Eight screw heads on the outside of a robot's wrist need a cover against sealant and wash water. It is opened only when the wrist is overhauled.

The heads are M5, on a 38 mm circle, at the bottom of a bore 62 mm across and 7 mm deep in an aluminium casting. They stand 5 mm high, so they end 2 mm below the rim. The flat face round the bore is 80 mm across. Nothing passes close outside, but hoses may brush over the place as the wrist swings ±130°. The cover carries no load. We build 300 wrists a year, with one such place on each, and there is no room for more screws in the rim.

Without room for screws, the cap has to hold itself, so I press it in. It is turned from 6061 bar; cap and casting are both aluminium, so the fit changes little as the wrist warms.

A ring on its back goes 5 mm into the bore. It is 62.09 mm across, an interference of 0.09 mm. Even if the ring took all of that, its stress would be 0.09 / 62 × 69,000 = 100 MPa, well below what 6061-T6 bears.

The ring is hollow, 56 mm inside. The screw heads reach out to 47 mm, so they stay clear, and 2 mm remain above them. A flange 72 mm across and 3 mm thick stops the cap on the flat face and covers the joint. It is bedded in flange sealant, because water can creep along the fine grooves of a turned surface. The middle rises another 3 mm with a sloped edge, over which a hose can slide.

A plain cap would have nothing to draw it out by at an overhaul: it would be smooth outside, and under the flange's edge there is only a 0.6 mm chamfer for a blade. So an M6 thread goes through the centre, where the cap is 6 mm thick. A set screw M6 x 6 in sealant, flush with the top, closes the thread; in its place a screw M6 x 25, turned in against the floor of the bore, jacks the cap out. It meets the floor after 6 + 7 = 13 mm, and 5 mm more free the ring.

The solid middle stiffens the ring. Reckoned as a solid disc in a casting 80 mm across, it presses on the bore with 100 / (1 + (40² + 31²) / (40² − 31²)) = 20 MPa, so at a friction of 0.3 it holds with 0.3 × 20 × π × 62 × 5 = 5,800 N. The thread is 4.8 mm long between its chamfers and bears π × 6 × 4.8 × 100 = 9,000 N at a modest 100 MPa, which leaves enough to break the sealant too.

The model, in FreeCAD:

```python
"""Cheek cap."""

import FreeCAD as App
import Part
from FreeCAD import Vector

tight = 0.03  # the cap's interference is three times this
lead_in = 0.6


def broken(points, size=lead_in):
    """A turned profile with its outer corners chamfered; it runs anticlockwise in (radius, height)."""
    out = []
    for k, point in enumerate(points):
        before, here, after = (Vector(*points[(k + i) % len(points)], 0) for i in (-1, 0, 1))
        back, on = (before - here).normalize(), (after - here).normalize()
        square = here.x > 0 and on.cross(back).z > 0.99
        out += [(p.x, p.y) for p in (here + back * size, here + on * size)] if square else [point]
    return out


def spin(points):
    """Revolves a (radius, height) profile about the Z axis."""
    corners = [Vector(r, 0, z) for r, z in points]
    face = Part.Face(Part.makePolygon(corners + corners[:1]))
    return Part.makeSolid(face.revolve(Vector(0, 0, 0), Vector(0, 0, 1), 360))


cap_d = 62
jack_thread = 6  # M6 through the middle, drawn at its full diameter; a set screw closes it, and a longer screw jacks the cap out
cap_profile = broken([(jack_thread / 2, 0), (28, 0), (28, -5), ((cap_d + 3 * tight) / 2, -5), ((cap_d + 3 * tight) / 2, 0), (36, 0), (36, 3), (25, 3), (23, 6), (jack_thread / 2, 6)])

cap = spin(cap_profile)

result = cap
Part.show(result)
```
